A mobile robot's drive wheel hangs on a swinging arm. The arm's pivot pin is held at its inner end by a wall; this part holds the outer end.

Datum: the outer end of the arm's bush, on the pin axis, x outward.
- Pin: 15.92 diameter, level, 24 above the floor plate, ending at x = 6.5. A 23 mm washer is bolted hard against its end and must not clamp this part.
- The arm turns 7° each way and must not rub.
- Floor plate: two tapped M8 holes at x = 28.3, 10 to each side of the pin axis.
- Free room: 22 to each side of the axis, and out to x = 44.
- Load from the pin: 460 N along the floor, across the pin, and 400 N upward.
- Indoors, damp from floor cleaning. 600 a year.

The pin needs a reamed hole in an upright, and the floor offers two screws: that is an angle. I saw it from 40 × 40 × 6 steel angle, 40 long, so no bending or welding is needed, and zinc plate it against damp.

The upright is 6 thick. Standing 0.3 clear of the bush, it ends 0.2 short of the pin's end, so the washer clamps the pin and leaves the cheek free. The hole is 16, reamed 24 above the foot.

Rolled angle does not keep these gaps by itself: a leg of 6 may come up to 0.75 too thick and 1 out of square. So the heel face is milled square to the foot before the holes are set out from it, and the other side is spot-faced 25 wide round the pin hole, to leave 6 at most. The foot's holes also let the cheek shift 0.5 either way on its screws: push the arm inward, and hold a 0.3 feeler between bush and upright while they are tightened.

Two 9 mm holes sit 28 from the heel and 20 apart. The upward load bends the foot most at these holes: 400 × 25 / ((40 − 18) × 6² / 6) = 76 MPa, a third of the steel's yield. The load along the floor also tips the cheek: with both loads at once the bolts pull about (460 × 24 − 400 × 10) / 30 = 235 N more, which makes about 120 MPa, half of yield.

The part in build123d (millimetres):

```python
"""Pivot cheek. It carries the outer end of the pivot pin, so that the side wall takes shear only.

The origin is on the heel at the foot's underside: 0.3 outward of the bush's end, and 24 below the pin axis.
"""

from build123d import *

FLOOR_Z = 35
FLOOR_T = 6
TUB_X = 180
WHEEL_D = 130
PIVOT_D = 16
PIVOT_CHEEK = (40, 40, 6)
PIVOT_CHEEK_L = 40
CHEEK_BOLT_X = 28
CHEEK_BOLTS = 20
THREADS = {3: (0.5, 3.4, 2), 4: (0.7, 4.5, 2.5), 5: (0.8, 5.5, 3), 6: (1, 6.6, 4), 8: (1.25, 9, 5), 10: (1.5, 11, 5)}
CLEAR = {d: sizes[1] for d, sizes in THREADS.items()}
FLOOR_TOP = FLOOR_Z + FLOOR_T
AXLE_Z = WHEEL_D / 2
X = Vector(1, 0, 0)
Y = Vector(0, 1, 0)


def grid(place, dx, dy):
    return [place * Pos(x, y) for x in sorted({-dx / 2, dx / 2}) for y in sorted({-dy / 2, dy / 2})]


def on_side(side, y, z, x=TUB_X):
    return Plane((side * x, y, z), Y * side, X * side).location


CHEEK_FEET = grid(Pos(CHEEK_BOLT_X, 0), 0, CHEEK_BOLTS)


def bars(places, d, depth=12):
    """Round cutters that reach this deep to both sides of each place."""
    with BuildPart() as cutters:
        with Locations(*places):
            Cylinder(d / 2, 2 * depth)
    return cutters.part


def angle_bar(legs, length):
    """Angle section along y, its heel on the origin and its legs along +x and +z."""
    with BuildPart() as bar:
        with BuildSketch(Plane.XZ):
            Rectangle(legs[0], legs[2], align=Align.MIN)
            Rectangle(legs[2], legs[1], align=Align.MIN)
        extrude(amount=length / 2, both=True)
    return bar.part


with BuildPart() as cheek:
    add(angle_bar(PIVOT_CHEEK, PIVOT_CHEEK_L))
    add(bars([on_side(1, 0, AXLE_Z - FLOOR_TOP, 0)], PIVOT_D), mode=Mode.SUBTRACT)
    add(bars(CHEEK_FEET, CLEAR[8]), mode=Mode.SUBTRACT)

result = cheek.part
```
